The last gear of a toy's drive sits on its rear axle and must slow the shaft before it by four. Distances are from the lid's inner face, into the case.

**Driving pinion:** 8 teeth, module 0.4, 20 degrees, profile shift +0.4. Its axis is 8.05 mm away, and it spans 0.15 to 2.65 mm. An 11.7 mm wheel on the same shaft spans 2.65 to 4.15 mm.

**Axle:** steel, with a collar whose face is at 5.95 mm. From there a knurled seat, 2.2 mm over its crests, runs 4.6 mm toward the lid. The axle's end, which this gear must pass on its way in, is knurled to 2.0 mm.

The gear is pressed on at the factory. It also takes the axle's end thrust against the lid, with 0.15 mm of play. Torque is 1.25 mN m at stall, and speed about 200 rpm in sunlight. 100,000 a year.

Four to one from 8 teeth means 32 teeth of module 0.4. The pinion's shift of +0.4 is answered by -0.4 here, which gives a centre distance of 8.0 mm; the 0.05 mm left over is running room. At stall the teeth carry only 1.25 / 6.4 = 0.2 N, so a 1.5 mm face is enough, and acetal runs quietly against its own kind with a little oil.

The hub does two jobs. It is 5.8 mm long, from the collar to 0.15 mm short of the lid, so it sets the gear's place and takes the thrust. At 3.8 to 3.9 mm across, it also clears the neighbouring wheel, which comes within 2.2 mm of the axle's centre.

The 2.12 mm bore slips over the axle's 2.0 mm end and bites 0.08 mm on the 2.2 mm seat.

The moulding gate sits in a well 0.5 mm deep in the web, so its stub touches nothing.

The model, in CadQuery:

```python
"""Axle gear. Its hub stops on the axle's collar, and the two take the end thrust; the hub's toothed end lies on z = 0, 0.15 mm from the lid's inner face, and z runs into the case."""

import math
import cadquery as cq

DRAFT = 1
RIB_DRAFT = 0.6
KNURL_BITE = 0.08
LEAD_IN = 0.3
GEAR_SEAT_D = 2.2
AXLE_COLLAR_T = 0.8
MODULE = 0.4  # at module 0.3 the pinions' walls are too thin to fill
PRESSURE_ANGLE = 20
SHIFT = 0.4
BACKLASH = 0.08
AXLE_TEETH = 32
GEAR_W = 1.5
IDLER_HUB = 0.3
AXLE_HUB_D = 3.8
END_PLAY = 0.15
GATE_R, GATE_WELL_D, GATE_WELL_DEPTH = 3.1, 1.8, 0.5  # each wheel is gated in a well in its web, off the faces that run
CASE_FLOOR = -1.2  # heights in the case run the other way, from its floor up to the lid's inner face at CASE_TOP
CASE_TOP = 5.7
AXLE_GEAR_Z, COLLAR_TOP = CASE_TOP - END_PLAY, CASE_FLOOR + END_PLAY + AXLE_COLLAR_T


def tan(degrees):
    return math.tan(math.radians(degrees))


def turned(profile, at=(0, 0)):
    """A solid of revolution about an upright axis, from its points (radius, z)."""
    return (
        cq.Workplane("XZ", origin=(*at, 0))
        .polyline([(0, profile[0][1]), *profile, (0, profile[-1][1])])
        .close()
        .revolve(360, (0, 0, 0), (0, 1, 0))
    )


def post(d, z0, z1, at=(0, 0), draft=DRAFT):
    """A round post of diameter d at its tip z0, which thickens toward its root z1."""
    return turned([(d / 2, z0), (d / 2 + abs(z1 - z0) * tan(draft), z1)], at)


def seat(d, mouth, floor, at=(0, 0), lead=LEAD_IN / 2):
    """A straight hole with a lead-in, as a cutter that stands a little out of its mouth."""
    way = math.copysign(1, floor - mouth)
    return turned([(d / 2 + lead + 0.1, mouth - way * 0.1), (d / 2, mouth + way * lead), (d / 2, floor)], at)


def teeth(count, shift, turn=0):
    """An involute gear's outline, with a tooth at the angle turn."""
    pitch, angle = MODULE * count / 2, math.radians(PRESSURE_ANGLE)
    base, root, tip = pitch * math.cos(angle), pitch - MODULE * (1.25 - shift), pitch + MODULE * (1 + shift)
    thick = MODULE * (math.pi / 2 + 2 * shift * math.tan(angle)) - BACKLASH / 2

    def involute(r):
        a = math.acos(min(base / r, 1))
        return math.tan(a) - a

    def at(k, r, side):
        half = thick / (2 * pitch) + involute(pitch) - involute(r)
        a = math.radians(turn) + 2 * math.pi * k / count + side * half
        return r * math.cos(a), r * math.sin(a)

    middle = (base + tip) / 2
    outline = cq.Workplane("XY").moveTo(*at(-1, root, 1))
    for k in range(count):
        outline = (
            outline.lineTo(*at(k, root, -1))
            .lineTo(*at(k, base, -1))
            .threePointArc(at(k, middle, -1), at(k, tip, -1))
            .lineTo(*at(k, tip, 1))
            .threePointArc(at(k, middle, 1), at(k, base, 1))
            .lineTo(*at(k, root, 1))
        )
    return outline.close()


def gate_well():
    """The dimple in a wheel's web that hides the gate's stub."""
    return post(GATE_WELL_D, IDLER_HUB + GATE_WELL_DEPTH, IDLER_HUB, (GATE_R, 0), 10)


length = AXLE_GEAR_Z - COLLAR_TOP
result = (
    post(AXLE_HUB_D, length, 0, draft=RIB_DRAFT)
    .union(teeth(AXLE_TEETH, -SHIFT, turn=180 / AXLE_TEETH).extrude(GEAR_W).translate((0, 0, IDLER_HUB)))
    .cut(seat(GEAR_SEAT_D - KNURL_BITE, length, 0))
    .cut(gate_well())
)
```
